The closing member of a DN80 water valve turns through 90° inside a rubber liner whose bore is 78 mm, with flats 37 mm above and below the centre where the stem passes. The stem enters from above: a 13.95 mm round foot, then a 13.9 mm square with corners rounded to 15.7 mm, set at 45° to the disc's plane and reaching from 36.6 mm below the centre to 23 mm above it, then a 15.95 mm shank. Shut, it holds 16 bar from either side and takes up to 44 Nm from the stem; open, it must pass into pipes of 73.7 mm bore that begin 23 mm from the centre (3,000 a year, water up to 85 °C).

Water and rubber rub this part all its life, so it is solid 316 stainless with a polished rim and no coating to wear off. Investment casting gives the lens shape nearly finished.

The rim is part of a 79.2 mm sphere, 0.6 mm a side larger than the liner, with edges rounded to 1.2 mm so that they slide into the rubber without cutting it. The hub's ends stand 37.6 mm from the centre and press on the liner's flats by the same 0.6 mm.

The plate is 7.5 mm thick at the middle and thins towards the rim, which leaves more room for flow. Open, its chord at the pipe's mouth is 2 × √(39.6² − 23²) = 64.5 mm.

A 16 mm bore, down to 18 mm above the centre, takes the shank. Below that a broached 14 mm square drives the disc and lets the round foot pass. No pin pierces the 22 mm hub.

The model, in CadQuery:

```python
"""Disc."""

import math
import cadquery as cq

NECK_BUSH = (16, 20, 20)
SEAT_BORE = 78
HUB_FLAT = 37
SQUEEZE = 0.6  # by the disc, a side; the pipe flanges bulge the bore in by as much again
DISC_R, DISC_END = SEAT_BORE / 2 + SQUEEZE, HUB_FLAT + SQUEEZE
DISC_HUB = 22
DISC_T, LENS_R, DISC_EDGE = 7.5, 45, 1.2  # the plate's elliptic section, and the polished edges of its rim
DRIVE_SQUARE, DRIVE_CORNERS, DRIVE_TOP = 14, 15.9, 18  # the socket that drives it
STEM_D = NECK_BUSH[0]


def drilled(d, z0, z1, point=140):
    """A blind hole from z0 down to z1, with the point of its drill."""
    r = d / 2
    tip = z1 - r / math.tan(math.radians(point / 2))
    return (
        cq.Workplane("XZ")
        .polyline([(0, z0), (r, z0), (r, z1), (0, tip)])
        .close()
        .revolve(360, (0, 0, 0), (0, 1, 0))
    )


def socket(flats, corners, depth):
    """A broached square with round corners, depth each way from the middle."""
    square = cq.Workplane("XY").rect(flats, flats).extrude(depth, both=True)
    return square.intersect(cq.Workplane("XY").circle(corners / 2).extrude(depth, both=True))


def disc_casting(stock=0):
    """A lens with a round hub; its rim is a band of a sphere, with round edges."""
    lens = (
        cq.Workplane("XY")
        .moveTo(0, -DISC_T / 2)
        .ellipseArc(LENS_R, DISC_T / 2, 270, 360)
        .ellipseArc(LENS_R, DISC_T / 2, 0, 90)
        .close()
        .revolve(360, (0, 0, 0), (0, 1, 0))
    )
    hub = cq.Workplane("XY").cylinder(3 * DISC_R, DISC_HUB / 2).rotate((0, 0, 0), (0, 0, 1), 90)
    return (
        lens.union(hub)
        .intersect(cq.Workplane("XY").box(3 * DISC_R, 2 * DISC_HUB, 2 * (DISC_R + 1)))
        .edges("%BSPLINE")
        .filter(lambda e: abs(e.Center().z) < DISC_END - 1 and abs(e.Center().x) < DISC_HUB)
        .fillet(3)
        .intersect(cq.Workplane("XZ").sphere(DISC_R + stock))
        .faces("%SPHERE")
        .edges()
        .filter(lambda e: abs(e.Center().y) > 0.1)
        .fillet(DISC_EDGE + stock)
        .intersect(cq.Workplane("XY").box(3 * DISC_R, 2 * DISC_HUB, 2 * (DISC_END + stock)))
    )


result = (
    disc_casting()
    .cut(drilled(STEM_D, DISC_END, DRIVE_TOP))
    .cut(socket(DRIVE_SQUARE, DRIVE_CORNERS, DISC_END).rotate((0, 0, 0), (0, 0, 1), 45))
)
```
